Operators need to see where a control lever stands, so a plate beside each lever provides the surface for its position marks. The lever swings 40 degrees each way from the middle, and its hub takes up 46 mm radius round the pivot. The housing has two M5 tapped holes at 57 mm radius, 40 degrees either side of the plate's middle. That middle is turned about the pivot from the lever's middle position, by 15 degrees at the tailstock's valve lever and by 80 degrees at the feed lever on the gearbox. Oil and coolant reach the surface, but no load does. Each machine has two levers, which makes 120 plates a year.

With no load to carry, the plate only has to stay flat and resist coolant. Painted 5052 aluminium, 2 mm thick, does that, and the laser cuts the whole outline and both holes without a tool.

The shape is a band 12 mm wide, centred on the screws' 57 mm radius. Its inner edge at 51 mm clears the hub by 5 mm. The width also leaves 3.25 mm of metal beside each 5.5 mm hole and carries the screw's head.

The band's centre line runs 52 degrees each way, 104 degrees in all, which is more than the lever's whole swing of 80 degrees. At the valve lever, the turn of 15 degrees leaves 67 degrees of it on one side of the lever's middle position and 37 on the other. Both end positions and the middle still lie on the plate, clear of the screws, but one end position, at 40 degrees, falls on the rounded end, 3 mm from its tip, where only a narrow mark fits. At the feed lever they don't: turned 80 degrees, the band only starts 22 degrees from the lever's middle position, so the middle and one end position miss it, and the other end position falls on a screw's head. The gearbox's designer is therefore asked to move its two tapped holes, at the same radius, to 55 degrees from the lever's middle position on the hand crank's side and 25 degrees on the other. That turns this plate by 15 degrees too, so all three positions lie on it just as at the valve lever, and its outer edge clears the crank's shaft by over 5 mm; the plate itself is the same for both levers. The ends are fully rounded, which leaves no corners to catch a sleeve or a cleaning rag.

The part in build123d (millimetres):

```python
"""Lever plate."""

from functools import cache
from math import cos, radians, sin
from build123d import *

PX, PY, PZ = Vector(1, 0, 0), Vector(0, 1, 0), Vector(0, 0, 1)
CUT = Mode.SUBTRACT
SHEET = 2
CLEARANCE = {5: 5.5, 6: 6.6, 8: 9, 10: 11, 12: 13.5, 16: 17.5, 20: 22, 24: 26}


def polar(r, angle):
    return r * cos(radians(angle)), r * sin(radians(angle))


LEVER_PLATE_HOLES = [polar(57, -40), polar(57, 40)]


def across(axis, at):
    """The sketch plane square to an axis. Its coordinates are the other two of x, y, z, in that order."""
    return {"x": Plane.YZ.offset(at), "y": Plane.XZ.offset(-at), "z": Plane.XY.offset(at)}[axis]


def pull(sketch, axis, span, mode):
    way = {"x": PX, "y": PY, "z": PZ}[axis]
    add(extrude(sketch, max(span) - min(span), dir=way, mode=Mode.PRIVATE), mode=mode)


def boss(axis, spots, d, span, mode=Mode.ADD):
    """Round bosses at one centre or a list of them."""
    with BuildSketch(across(axis, min(span))) as section:
        with Locations(*(spots if isinstance(spots, list) else [spots])):
            Circle(d / 2)
    pull(section.sketch, axis, span, mode)


def bore(axis, spots, d, span):
    boss(axis, spots, d, span, CUT)


@cache
def make_lever_plate():
    with BuildPart() as arc:
        with BuildSketch():
            SlotArc(Edge.make_circle(57, start_angle=-52, end_angle=52), 12)
        extrude(amount=SHEET)
        bore("z", LEVER_PLATE_HOLES, CLEARANCE[5], (0, SHEET))
    return arc.part


result = make_lever_plate()
```
